We need the inner layer of a two-layer grip for a chrome-plated steel plier handle. It holds the grip to the steel, and its front end shows as a band.

The handle's shank is a channel of 2.5 mm sheet, 10.4 mm wide inside, with 5 mm radii in the floor corners. Measure x along the shank from the knee, and heights from the inner floor. The walls are 12.5 mm high at x = 0 and 6.5 mm at x = 105, where the shank ends with a 7 mm corner radius. The groove must stay open.

A soft outer layer, 1.2 mm thick, goes over yours from x = 11.5 to the end. The two together should measure 1.5 to 2.5 mm at the palm. The hand squeezes with up to 300 N, often in a wet or oily glove, and the grip must not creep off. Quantity is 40,000 a year.

The liner must not slide, so it is moulded in TPE directly onto the primed handle. Bright chrome is a poor ground for a bond, so the shank is first blasted lightly, inside and out, from x = 5 to the tip, and the primer must be one that suits both chrome and this TPE. It wraps the channel inside and out and closes over the wall edges and the tip, so it cannot peel open or creep forward. Only the bond holds it against a pull off the end, so that is still to be proved by pulling at the first moulded handles.

It is about 1 mm thick, which makes 2.2 mm at the palm with the outer layer. It starts square at x = 5, leaving a 6.5 mm band in view ahead of the cover. The sides have 1° of draft for the mould.

Two 4 mm holes in the groove, at x = 50 and 90, are left by mould pins that bear on the channel floor and steady the handle against the pressure of the shot. The gate sits on the middle of the back, where the outer layer hides its mark.

The part in CadQuery (millimetres):

```python
"""Grip liner."""

from math import radians, tan
import cadquery as cq

SHEET, INSIDE = 2.5, 10.4
KNEE_R = 5  # inside the corners of the channel's floor
SHANK = 105  # length of the shank behind the knee
KNEE_WALL, TIP_WALL, TIP_R = 12.5, 6.5, 7  # walls over the floor
SIDE = INSIDE / 2 + SHEET
LINER, LINER_FROM = 1, 5
DRAFT = 1
STEADY_D, STEADIES = 4, (50, 90)  # pins of the moulds bear on the channel's floor


def trough(grow, draft=0):
    """The room in a handle's channel, grown all round, from the knee along x."""
    half, high = INSIDE / 2 + grow, 60
    foot, top = half - (KNEE_R + grow) * tan(radians(draft)), half + (high - KNEE_R) * tan(radians(draft))
    section = (
        cq.Sketch()
        .polygon([(-foot, -grow), (foot, -grow), (top, high), (-top, high), (-foot, -grow)])
        .vertices("<Y")
        .fillet(KNEE_R + grow)
    )
    return cq.Workplane("YZ").placeSketch(section).extrude(SHANK + 1)


def shank_side():
    """The shank seen from the side, as a block across its whole width."""
    return (
        cq.Workplane("XZ")
        .polyline([(0, -2 * SIDE), (SHANK, -2 * SIDE), (SHANK, TIP_WALL), (0, KNEE_WALL)])
        .close()
        .extrude(2 * SIDE, both=True)
        .edges("|Y and >X")
        .edges(">Z")
        .fillet(TIP_R)
    )


def make_shank(draft=0):
    """The shank of the handle, from the knee's floor along x."""
    return trough(SHEET, draft).cut(trough(0, draft)).intersect(shank_side())


def coated(coat, start):
    """The shank with a coat inside and out, from the knee's floor along x."""
    body = make_shank(DRAFT)
    kept = cq.Workplane("YZ", origin=(start, 0, 0)).rect(4 * SIDE, 4 * SIDE).extrude(SHANK)
    return body.union(body.solids().shell(coat)).intersect(kept)


def steadies():
    """The mould's pins in the groove of the shank."""
    return (
        cq.Workplane("XY", origin=(0, 0, -SHEET / 2))
        .pushPoints([(x, 0) for x in STEADIES])
        .circle(STEADY_D / 2)
        .extrude(KNEE_WALL)
    )


result = coated(LINER, LINER_FROM).cut(make_shank()).cut(steadies())
```
